- Job: the bearing on which a pair of flail knives swings.
- Datum: one end face of the part.
- It stands between two welded steel lugs, 13 mm apart, each with a 12.3 mm hole.
- An M12 bolt passes through lugs and part and clamps them together.
- Two knives hang on it side by side, each 6 mm thick with an 18.5 mm bore. They must swing freely while the bolt is tight.
- Load: each knife pulls outward with about 1.7 kN at 2,880 rpm, and hits stones.
- Grit and wet grass, no lubrication.
- Replaced with worn knives. 3,000 a year in new machines, spares on top.

Without this spacer the tight bolt would squeeze the lugs on to the knives. At 13 mm long it fills the gap, and the knives' 12 mm leave 1 mm of side play.

It is a wear part that runs dry in grit, so I make it hard: C45, drilled and parted off bright bar, then hardened to about 50 HRC and blackened. Bar work suits 3,000 pieces, and nothing needs a second setting.

The outside diameter is 18 mm, which gives the knives 0.5 mm of play to swing and shed dirt. The bore of 12.3 mm matches the lugs and leaves almost 3 mm of wall. Each knife presses with 1.7 kN on 18 x 6 mm, or 16 MPa; the blows and the grit decide the hardness, not this pressure. One end has a 0.5 mm chamfer, which helps the knives on.

The model, in CadQuery:

```python
"""Knife bush."""

import cadquery as cq

STATION_GAP = 13
KNIFE_BUSH_D, KNIFE_HOLE = 18, 12.3

result = (
    cq.Workplane("XY")
    .circle(KNIFE_BUSH_D / 2)
    .circle(KNIFE_HOLE / 2)
    .extrude(STATION_GAP)
    .faces(">Z")
    .edges(cq.selectors.RadiusNthSelector(-1))
    .chamfer(0.5)
)
```
